- The cup in which an autosampler's needle is rinsed. Solvent is pushed out through the needle, must wash its outside and then drain.
- Heights are from the deck's top face, on the needle's axis.
- Deck: 18 mm hole, 8 mm thick there, within reach from below.
- Sample needle, 0.8 mm: its tip goes down to -18 mm.
- A sprung sleeve, 10 mm outside and 6.6 mm inside, lands on the cup with about 31 N. A 1.6 mm air needle stands 7 mm out of it and should be wetted too. A sprung foot inside the sleeve, 6.5 mm outside with a 1.8 mm hole, covers the needles' points until the cup pushes it up flush with the sleeve. Raised, this unit ends at +31 mm.
- The turning vial tray comes within 18 mm of the axis.
- Drain: a hose tee with an M12 x 1.5 male leg, 8 mm long, from below.
- A 1.6 mm waste tube arrives from the left at +12 mm and needs a way into the same drain.
- Water, methanol, acetonitrile, ethanol; 10 to 40 °C.
- Yearly need: 400.

Solvent that leaves the tip at the bottom of a blind well has to rise along the needle, so one flow washes inside and outside. The well is 4.2 mm wide, 1.7 mm clear of the needle all round, and its floor at -19 mm is 1 mm below the tip. Up to the weir at +18 mm it holds 13.9 mm² x 37 mm = 0.5 ml, so little solvent fills it.

At the weir a 7.4 mm counterbore breaks into the well's side and leads to a 4.2 mm drain hole beside it. The rim is at +23 mm and stops both foot and sleeve, so the air needle reaches +16 mm and dips only 2 of its 7 mm. The waste tube pushes into a 1.5 mm hole that meets the drain below the weir.

PTFE, turned and then drilled, bears every solvent. It is soft, and pressed hardest where the sleeve lands: the counterbore takes a quarter of that 44 mm² ring, and 31 / 33 = 0.9 MPa, well below the 4 MPa or so that squeezes PTFE by 1%. The 20 mm head spreads the push over 60 mm² of deck: 31 / 60 = 0.5 MPa. A circlip under the deck holds it.

CAD program (build123d, mm):

```python
"""Wash cup."""

from build123d import *

CUP_TOP, CUP_WEIR, CUP_FLOOR, CUP_END, CUP_BORE, CUP_DRAIN = 23, 18, -19, -35, 4.2, -5.2  # four heights from the deck, the width of well and drain, the drain's x
LEFT = (-1, 0, 0)
HANG = (Align.CENTER, Align.CENTER, Align.MAX)
CUT = Mode.SUBTRACT


def facing(way, points):
    """Places whose z points out of the work."""
    return [Plane(p, z_dir=way).location for p in points]


def drill(places, d, depth=8):
    with Locations(*places):
        Cylinder(d / 2, depth, align=HANG, mode=CUT)


def turned(*profile):
    with BuildPart() as piece:
        with BuildSketch(Plane.XZ):
            Polygon(*profile, align=None)
        revolve(axis=Axis.Z)
    return piece.part


r, chamber = CUP_BORE / 2, CUP_FLOOR - 2.5
with BuildPart() as cup:
    add(turned((6, CUP_END), (8.4, CUP_END), (8.9, CUP_END + 1), (8.9, -9.5), (8.5, -9.5), (8.5, -8.2), (8.9, -8.2),  # groove for its clip
               (8.9, 0), (10, 0), (10, CUP_TOP), (r, CUP_TOP), (r, CUP_FLOOR), (0, CUP_FLOOR),
               (0, chamber), (5.25, chamber), (5.25, CUP_END + 10.5), (6, CUP_END + 10.5)))
    drill([Pos(CUP_DRAIN, 0, CUP_TOP)], 7.4, CUP_TOP - CUP_WEIR)
    drill([Pos(CUP_DRAIN, 0, CUP_WEIR)], CUP_BORE, CUP_WEIR - chamber + 1)
    drill(facing(LEFT, [(-10, 0, 12)]), 1.5, 4)  # grips the waste tube

result = cup.part
```
